- Hangs across the feed chute of a paper shredder. It lets reams slide through and stops pieces that the knives throw back toward the operator.
- Datum: the line of three M5 clamping screws, at the middle and 120 mm to each side.
- Chute: 325 mm wide inside. Plumb above the screw line its roof is at least 21 mm away; plumb below, its floor is 286 mm away and falls at 45 degrees in the feed direction.
- The upper edge is clamped between a steel bar, which reaches 15 mm below the screw line, and a steel strip, which reaches 12.5 mm below it.
- What passes: a ream of 210 x 297 x 50 mm and 2.5 kg about every 30 s, also card, discs and cans.
- What comes back: small pieces at up to 38 m/s.
- 150 machines a year with one each, in dry rooms.

The curtain has to give way in one direction thousands of times and still hang shut between reams. Natural rubber bends easily and stands up to paper edges. A 3 mm sheet is cut on a steel-rule die, which makes outline, slits and holes in one stroke and is cheap enough for 150 a year.

It is 319 mm wide, so 3 mm stays free at each side and it swings without rubbing. It ends 279.5 mm below the screws, about 7 mm above the sloping floor.

Five slits make six strips of 50 to 52 mm. A ream with its 210 mm side across the chute lifts only the four or five strips in its way, and the others go on covering the chute. With its 297 mm side across it lifts all six, so the curtain doesn't cover the gaps beside it until it has slid through. The slits are 3 mm wide, so neighbouring strips don't catch, and their upper ends are round, because a sharp end would start a tear.

They begin 30 mm below the screws. That leaves an uncut band which holds the strips together and keeps the slits 15 mm clear of the clamping bar. Three 5.5 mm holes take the screws.

The part in build123d (millimetres):

```python
"""Curtain."""

from build123d import *

THROAT = (325, 220)
CURTAIN_L = 292
CURTAIN_SCREWS = [(-120, 0), (0, 0), (120, 0)]
CURTAIN_W = THROAT[0] - 6
CURTAIN_STRIP_W = 25
CURTAIN_SLITS = 5
SLIT_PITCH = 53
SLIT_W = 3
SLIT_TOP = 30
CURTAIN_T = 3
M5_CLEAR = 5.5
CUT = Mode.SUBTRACT

with BuildPart() as curtain:
    with BuildSketch():
        with Locations((0, CURTAIN_STRIP_W / 2)):
            Rectangle(CURTAIN_W, CURTAIN_L, align=(Align.CENTER, Align.MAX))
        with Locations((0, -SLIT_TOP - CURTAIN_L / 2)), GridLocations(SLIT_PITCH, 0, CURTAIN_SLITS, 1):
            SlotOverall(CURTAIN_L, SLIT_W, rotation=90, mode=CUT)
        with Locations(*CURTAIN_SCREWS):
            Circle(M5_CLEAR / 2, mode=CUT)
    extrude(amount=CURTAIN_T)

result = curtain.part
```
